This nut fastens a cylinder's aluminium piston to its rod, and it also carries a loose plastic cushion boss behind the piston.

Let z = 0 be the piston's rear face, with +z pointing away from the piston. The rod's M7x1 end stands out to z = 10, its thread starting at z = 1. The piston's bore is chamfered to 8 mm at the face. The boss has a 10.2 mm bore, chamfered to 10.8 mm at its far end, and must be stopped at z = 21 without being clamped. At the end of the stroke the nut enters a pocket 18.3 mm wide, with its floor at z = 26.5; air must flow round it.

It is tightened to 6 N m, about 4.3 kN. The rod's pull is 829 N at 12 bar and 1,244 N at proof. It sees greased, possibly damp air. Plan for 50,000 a year.

The boss has to stay loose while the piston is clamped hard, so I use a sleeve nut. Its end presses on the piston, and its head stops the boss.

The sleeve is 10 mm wide and 21 mm long. Round the M7 thread it has π/4 × (10² - 7²) = 40 mm², so (4.3 + 1.24) kN gives 138 MPa at proof. On the piston it bears from 8 to 10 mm diameter, with 196 MPa.

The thread is 12 mm deep, so the 10 mm rod end never reaches the bottom. The hole stays blind.

The head is a 13 mm hexagon, 4 mm thick, with its corners trimmed to 14.6 mm. That covers the boss's 10.8 mm opening and leaves nearly 2 mm all round in the pocket. The nut ends at z = 25, 1.5 mm before the floor.

A long sleeve with a head wastes much bar if turned. At 50,000 a year I cold-head it in C10C, then tap and zinc-plate it.

The part in build123d (millimetres):

```python
"""Piston nut. A sleeve nut: its end clamps the piston, its head keeps the rear cushion boss."""

from math import radians, tan
from build123d import *

MOULDED_PLAY = 0.2
PLUNGER_BORE = 10.2
PLUNGER_L = 21
STUB_D = 7
STUB_PITCH = 1
NUT_AF, NUT_HEAD, NUT_HEAD_D, NUT_EDGE = 13, 4, 14.6, 0.7  # piston nut
NUT_THREAD, NUT_DRILL, NUT_DRILL_DEPTH = 12, STUB_D - STUB_PITCH, 14.5
PLUNGER_SEAT_D = PLUNGER_BORE - MOULDED_PLAY


def slope(degrees):
    return tan(radians(degrees))


def cylinder(d, start, end, mode=Mode.ADD):
    """A round feature on the z axis of the part being built."""
    with Locations((0, 0, (start + end) / 2)):
        Cylinder(d / 2, abs(end - start), mode=mode)


def cone(d_low, d_high, low, high, mode=Mode.ADD):
    with Locations((0, 0, (low + high) / 2)):
        Cone(d_low / 2, d_high / 2, high - low, mode=mode)


def drilled(d, depth, mouth=0.0):
    """A hole down from z = mouth that ends in a 118 degree drill point."""
    cylinder(d, mouth - depth, mouth, Mode.SUBTRACT)
    cone(0, d, mouth - depth - d / 2 / slope(59), mouth - depth, Mode.SUBTRACT)


def rim(builder, d, z):
    """The round edges of diameter d at height z."""
    return builder.edges().filter_by(GeomType.CIRCLE).filter_by(lambda e: abs(e.radius - d / 2) + abs(e.arc_center.Z - z) < 0.001)


with BuildPart() as nut:
    cylinder(PLUNGER_SEAT_D, 0, PLUNGER_L)
    cylinder(NUT_HEAD_D, PLUNGER_L, PLUNGER_L + NUT_HEAD)
    chamfer(rim(nut, NUT_HEAD_D, PLUNGER_L + NUT_HEAD), NUT_EDGE)
    with BuildSketch():
        RegularPolygon(NUT_AF / 2, 6, major_radius=False)
    extrude(amount=PLUNGER_L + NUT_HEAD, mode=Mode.INTERSECT)
    with Locations(Plane.YX):
        cylinder(STUB_D, -NUT_THREAD, 0, Mode.SUBTRACT)
        drilled(NUT_DRILL, NUT_DRILL_DEPTH)

result = nut.part
```
